Design the plate that carries the electronics of a small racing quadcopter.

- It lies on four arms, 4 mm thick, with another plate below them. Thrust presses each arm up against its edge with up to 55 N.
- M3 screws, in mm from the centre (x right, y forward): boards at (±15.25, ±15.25); arms at (±24.2, 28) and (±23.7, −24); feet of a cage, 6.2 long and 5 wide, at (±13, 44) and (±13, −35.3).
- Solder joints under the boards may touch it without a short.
- The battery lead comes up through it from below, and leads at the tail need tying down.
- Light weight matters; it gets wet and is crashed often.
- Yearly need: 3,000.

Boards with bare joints sit right above this plate, so it must insulate. I use 2 mm phenolic laminate, routed, with 3.2 mm holes for all twelve M3 screws.

The outline goes where the screws are. It is wide over the arm screws, so that the arms bear on it well out from the centre, and narrows to 35 mm between them. At the front it forks to reach the two cage feet, with a notch between them, since nothing there needs support. The tail is narrower and carries the rear feet.

A window 15 mm wide and 21 mm long in the middle passes the battery lead and saves weight where the boards' studs leave the plate unloaded. Near the tail, two slots of 2 by 3.4 mm take a cable tie. Every corner is rounded for the cutter.

The model, in OpenSCAD:

```openscad
// Deck. Lies on the arm roots, and carries the boards and the cage.

$fn = 96;

PLATE_T = 2;
M3_CLEAR = 3.2;
STACK = 30.5;  // standard pattern of 36 mm flight controllers, M3
RAIL_GAP = 21;
RAIL_T = 5;
RAIL_X = (RAIL_GAP + RAIL_T) / 2;
FRONT_BOLT = [24.2, 28];
REAR_BOLT = [23.7, -24];
FRONT_STUD = [STACK / 2, STACK / 2];
REAR_STUD = [STACK / 2, -STACK / 2];
FRONT_FOOT = [RAIL_X, 44];
REAR_FOOT = [RAIL_X, -35.3];
FRONT_HOLES = [FRONT_BOLT, FRONT_STUD, FRONT_FOOT];
REAR_HOLES = [REAR_BOLT, REAR_STUD, REAR_FOOT];
// corners: x, y, radius
FORK_TIP = [8.6, 47.5, 2];
FORK_ROOT = [6.3, 29.7, 4];
WAIST = 17.5;
PLATE_SIDE = [[29.3, -23, 5], [WAIST, -11.4, 3], [WAIST, 13, 3], [28.8, 29.5, 5], [16, FORK_TIP[1], 3], FORK_TIP, FORK_ROOT];
DECK_TAIL = [[4.3, -36.2, 2.5], [8, -41.8, 2.5], [12.8, -41.8, 3]];
WINDOW = [15, 21, 2];  // width, length, corner
TIE_SLOT = [2, 3.4, 0.85];
TIE_SLOT_AT = [6.4, -33.6];

// The same corners on the left side.
function flipped(corners) =
    [for (i = [len(corners) - 1 : -1 : 0]) [-corners[i][0], corners[i][1], corners[i][2]]];

// Points of the arc that rounds corner c, on the way from a to b.
function rounded(a, c, b) =
    let (
        p = [c[0], c[1]],
        way_in = p - [a[0], a[1]],
        way_out = [b[0], b[1]] - p,
        d = way_in / norm(way_in),
        turn = atan2(way_in[0] * way_out[1] - way_in[1] * way_out[0], way_in * way_out),
        side = sign(turn),
        r = c[2],
        centre = p - d * r * tan(abs(turn) / 2) + side * r * [-d[1], d[0]],
        start = atan2(d[1], d[0]) - side * 90,
        steps = ceil($fn * abs(turn) / 360)
    )
    [for (k = [0 : steps]) let (t = start + turn * k / steps) centre + r * [cos(t), sin(t)]];

// A closed outline of straight edges and rounded corners.
module outline(corners) {
    n = len(corners);
    polygon([
        for (i = [0 : n - 1])
            each rounded(corners[(i + n - 1) % n], corners[i], corners[(i + 1) % n])
    ]);
}

// size: width, length, corner
module rounded_rectangle(size) {
    offset(r = size[2])
        square([size[0] - 2 * size[2], size[1] - 2 * size[2]], center = true);
}

module deck() {
    side_corners = concat(DECK_TAIL, PLATE_SIDE);
    linear_extrude(PLATE_T)
        difference() {
            outline(concat(side_corners, flipped(side_corners)));
            rounded_rectangle(WINDOW);
            for (side = [-1, 1]) {
                translate([side * TIE_SLOT_AT[0], TIE_SLOT_AT[1]])
                    rounded_rectangle(TIE_SLOT);
                for (at = concat(FRONT_HOLES, REAR_HOLES))
                    translate([side * at[0], at[1]])
                        circle(M3_CLEAR / 2);
            }
        }
}

deck();
```
